The space between a stair climber's two posts houses its controller. The load plate closes the front and the posts close the sides. Wanted: a cover for rear, top and bottom, to IP54. Widths are from the middle (right positive), heights from the floor, depths back from the plate.

- Posts: inner faces at 180, outer at 200, rear faces at depth 40. M4 threads at 190 either side, heights 900 and 1,040, in nuts that stand 1 mm proud.
- Plate's top edge: 1,055. Folded tracks pass at depth 56.
- Foam tape, 3 mm, on the plate and the posts' inner faces, to be squeezed to 2 mm; on the posts' rear faces 1.5 mm, to be squeezed to 1 mm.
- Circuit board on a carrier, 170 x 116 mm, centred at height 955; two M4 screws on the middle line at 903 and 935.
- On top: speed control, M7 bush, at -57, depth 19, with a tab 7.8 mm to the right of the bush's middle; rocker, cut-out 22 wide x 28.5, at 61, depth 21.
- From below: 9 mm cable at 125, depth 20.
- Hands and crates scrape it. 300 a year.

With front and sides already closed, a U with two bends is enough, and no corner needs welding. It is 1.5 mm stainless 304, brushed, because scratches would break a coating here.

The flanges are 356 mm wide and stop 2 mm short of posts and plate, which squeezes the tape by a third. Their front corners are rounded by 1 mm so that they don't cut it.

The rear wall runs on to 400 mm as two ears behind the posts. Four 4.5 mm holes there take the M4 screws, and the ears rest on the proud nuts, so the gap behind them is set at 1 mm, which squeezes the thinner tape there by a third too. The ears' four outer corners are rounded by 3 mm, because square ones could cut a hand that scrapes along them.

The cover is 167 mm high and ends level with the plate's top. Its rear face lies at depth 42.5, well clear of the tracks. Beside the speed control's 7.3 mm hole, a 3 mm hole catches its tab and stops it turning. The cable's hole is 12 mm, for a grommet.

The model, in CadQuery:

```python
"""Control cover. Its origin lies in the middle of the lower rear edge; y runs forward to the plate, z up.

The places in the constants count z from the floor and y from 45 mm behind the plate, so a depth is 45 - y.
"""

import cadquery as cq

SIDES = (1, -1)
CLEAR = {2.5: 2.9, 3: 3.4, 4: 4.5, 5: 5.5, 6: 6.6, 8: 9, 10: 11}  # clearance holes, ISO 273 medium
TAPE = 3
TAPE_GAP = 2
FRAME_X = 200  # outer faces of the uprights
TUBE_W = 20
TUBE_D = 40
INNER_X, UPRIGHT_X = FRAME_X - TUBE_W, FRAME_X - TUBE_W / 2
REAR_Y = 5
FRONT_Y = REAR_Y + TUBE_D
LEAD_PORT_D = 12
BOX_T, BOX_R, BOX_Z0, BOX_Z1 = 1.5, 1.5, 888, 1055
EAR_GAP = 1
EAR_R = 3
BOX_Y, BOX_SCREW_Z, CARRIER_SCREW_Z = REAR_Y - EAR_GAP - BOX_T, (900, 1040), (903, 935)
BOX_FLANGE_W, BOX_DEPTH = 2 * (INNER_X - TAPE_GAP), FRONT_Y - TAPE_GAP - BOX_Y
SPEED_AT, DIRECTION_AT, POT_HOLE, POT_TAB = (-57, 26), (61, 24), 7.3, 7.8
ROCKER_CUT, FEED_AT = (28.5, 22), (125, 25)  # the rockers' cut-out; the battery lead

BOX_H = BOX_Z1 - BOX_Z0

inside = (
    cq.Workplane("XY", origin=(0, BOX_T, BOX_T))
    .box(BOX_FLANGE_W, BOX_DEPTH - BOX_T, BOX_H - 2 * BOX_T, centered=(True, False, False))
    .edges("|X and <Y")
    .fillet(BOX_R)
)
# ears behind the uprights
ears = (
    cq.Workplane("XY", origin=(0, 0, BOX_R + BOX_T))
    .box(2 * FRAME_X, BOX_T, BOX_H - 2 * (BOX_R + BOX_T), centered=(True, False, False))
    .edges("|Y")
    .fillet(EAR_R)  # so that the ears' corners don't cut a hand
)
cover = (
    cq.Workplane("XY")
    .box(BOX_FLANGE_W, BOX_DEPTH, BOX_H, centered=(True, False, False))
    .edges("|X and <Y")
    .fillet(BOX_R + BOX_T)
    .cut(inside)
    .edges("|Z and >Y")
    .fillet(TAPE - TAPE_GAP)  # so that the corners don't cut the foam tape
    .union(ears)
)

rear = cq.Workplane("XZ")
top = cq.Workplane("XY", origin=(0, -BOX_Y, BOX_H))
floor = cq.Workplane("XY", origin=(0, -BOX_Y, BOX_T))
cover = (
    cover.copyWorkplane(rear)
    .pushPoints(
        [(s * UPRIGHT_X, z - BOX_Z0) for s in SIDES for z in BOX_SCREW_Z]
        + [(0, z - BOX_Z0) for z in CARRIER_SCREW_Z]
    )
    .hole(CLEAR[4], BOX_T)
    .copyWorkplane(top)
    .pushPoints([SPEED_AT])
    .hole(POT_HOLE, BOX_T)
    .copyWorkplane(top)
    .pushPoints([(SPEED_AT[0] + POT_TAB, SPEED_AT[1])])
    .hole(3, BOX_T)
    .copyWorkplane(top)
    .pushPoints([DIRECTION_AT])
    .rect(ROCKER_CUT[1], ROCKER_CUT[0])
    .cutBlind(-BOX_T)
    .copyWorkplane(floor)
    .pushPoints([FEED_AT])
    .hole(LEAD_PORT_D, BOX_T)
)

result = cover
```
